A robot's right forearm is a plastic shell over a metal core, open underneath. Close it, in a way that service can undo. Origin: elbow axis at the arm's underside; x toward the wrist at 193 mm, y toward the player.

The shell's rim lies at z = 1.5 and its wall is 1.5 mm thick. It is 21 mm wide with a round elbow end; from x = 145 its front edge flares by 4.5 degrees, and its rear edge runs in by 1 mm toward the wrist. The core's walls come down to z = 1.5, between y = ±4.8 and ±6.3. Three shell bosses with 1.7 mm pilot holes end at z = 3.3, at x = 38, 98 and 156.

At the elbow the upper arm moves below z = 9, up to a slanted line through (9, 10.5) and (25.5, -10.5). The step behind that line is open and should be closed too. A 50 mm round collar, fixed to this forearm, surrounds the wrist axis. Only handling loads; 20,000 a year.

This is a skin piece, so it is ABS like the shell it closes, moulded as a 1.5 mm plate with a rounded lower edge. A lip 1.1 mm thick and 1.3 mm high enters the shell with 0.2 mm of play and lines up the edges. It runs outside the core's walls.

Three cups rise between those walls to meet the bosses at z = 3.3. Each sinks a screw's head in a 4.8 mm well and leaves 1.5 mm of plastic under it, so nothing stands out below and three screws free the cover.

At the elbow the plate stops at the slanted line. A wall about 1.4 to 1.8 mm thick rises there to z = 8.8 and closes the step; standing on the cover, it leaves the mould in the same direction as the lip. At the other end the plate is cut straight at x = 167.4, 0.6 mm short of the collar.

The part in CadQuery (millimetres):

```python
"""Right forearm cover. The functions draw it with y away from the player; the mirroring at the end turns y toward the player."""

import math
import cadquery as cq

THIN = 1.5  # arm shells
DRAFT = 1.5
PLAY = 0.2  # between mouldings
CLEAR = 2.6
WELL, SEAT = 4.8, 1.5  # recess for a screw's head, and the floor under it
CUP = WELL + 2 * 1.3
FOREARM = 193
ARM_HALF = 10.5
ARM_HIGH = 19
WRIST_HALF = 9.5  # the back of a forearm tapers to this, so that the wrist can fold
LAP_Z = 9
LAP_OUTER, LAP_INNER = 9, 25.5  # where the slanted wall of the elbow's half lap meets the forearm's front and rear sides
LIP, LIP_HIGH = 1.1, 1.3
FOREARM_SCREWS = (38, 98, 156)
UPPER_WEB = 3.3
KNUCKLE_RADIUS = 14.3
KNUCKLE_FLARE = 48
COLLAR_D = 50


def run(height, angle=DRAFT):
    """How far a face with that draft leans over that height."""
    return abs(height) * math.tan(math.radians(angle))


def polar(radius, angle, centre=(0, 0)):
    return (centre[0] + radius * math.cos(math.radians(angle)), centre[1] + radius * math.sin(math.radians(angle)))


def slab(outline, z0, z1, draft=0.0, edge=0.0):
    """The outline at z0, extruded to z1; it narrows by the draft, and its far edge is rounded."""
    body = outline.extrude(abs(z1 - z0), taper=draft)
    if edge:
        body = body.faces(">Z").edges().fillet(edge)
    if z1 < z0:
        body = body.mirror("XY")
    return body.translate((0, 0, z0))


def lap(z0, z1, grow=0.0, draft=DRAFT):
    """What an elbow's half lap takes from a link that runs along +X from the pivot and folds toward +Y; it narrows toward z1."""
    lean = (LAP_INNER - LAP_OUTER) / (2 * ARM_HALF)
    middle = (LAP_INNER + LAP_OUTER) / 2 + (grow + run(z1 - z0, draft)) * math.hypot(1, lean)
    outline = (
        cq.Workplane("XY")
        .polyline([(-14, -14), (middle - 14 * lean, -14), (middle + 14 * lean, 14), (-14, 14)])
        .close()
    )
    return slab(outline, z0, z1, draft)


def cover_plate(outline):
    """A link's bottom cover with the lip that enters its shell; outline gives the link's plan for an inset."""
    return (
        slab(outline(0), THIN, 0, DRAFT, THIN - 0.3)
        .union(slab(outline(THIN + PLAY), THIN, THIN + LIP_HIGH))
        .cut(slab(outline(THIN + PLAY + LIP), THIN, THIN + LIP_HIGH))
    )


WRIST = (FOREARM, 0)
FOREARM_BOSSES = [(x, 0) for x in FOREARM_SCREWS]


def forearm_outline(inset=0.0):
    """Round at the elbow, flared in front into the knuckle."""
    half, narrow, radius = ARM_HALF - inset, WRIST_HALF - inset, KNUCKLE_RADIUS - inset
    flare = math.degrees(math.asin((KNUCKLE_RADIUS - ARM_HALF) / KNUCKLE_FLARE))
    touch = polar(radius, -90 - flare, WRIST)
    start = touch[0] + (touch[1] + half) / run(1, flare)
    back = (FOREARM - math.sqrt(radius**2 - narrow**2), narrow)
    heel = polar(half, math.degrees(math.atan2(back[1], back[0]) + math.acos(half / math.hypot(*back))))
    return (
        cq.Workplane("XY")
        .moveTo(0, -half)
        .lineTo(start, -half)
        .lineTo(*touch)
        .threePointArc((FOREARM + radius, 0), back)
        .lineTo(*heel)
        .threePointArc((-half, 0), (0, -half))
        .close()
    )


def forearm_cover():
    # closes the step of the lap
    wall = slab(forearm_outline(THIN + PLAY), THIN, LAP_Z - 0.2, DRAFT).intersect(lap(THIN, LAP_Z, THIN))
    bosses = (
        cq.Workplane("XY", origin=(0, 0, 0.5))
        .pushPoints(FOREARM_BOSSES)
        .circle(CUP / 2 + run(UPPER_WEB - 0, 1))
        .extrude(UPPER_WEB - 0.5, taper=1)
    )
    well_depth = UPPER_WEB - SEAT
    wells = (
        cq.Workplane("XY")
        .pushPoints(FOREARM_BOSSES)
        .circle(WELL / 2 + run(well_depth, 1))
        .extrude(well_depth, taper=1)
    )
    holes = cq.Workplane("XY").pushPoints(FOREARM_BOSSES).circle(CLEAR / 2).extrude(UPPER_WEB + 1)
    return (
        cover_plate(forearm_outline)
        .union(wall)
        .cut(lap(ARM_HIGH, -1, -0.2))
        .union(bosses)
        .cut(wells)
        .cut(holes)
    )


knuckle = (
    cq.Workplane("XY", origin=(FOREARM - COLLAR_D / 2 - 0.6, 0, 0))
    .box(COLLAR_D, COLLAR_D, COLLAR_D, centered=(False, True, True))
)
cover = forearm_cover().cut(knuckle).mirror("XZ")

result = cover
```
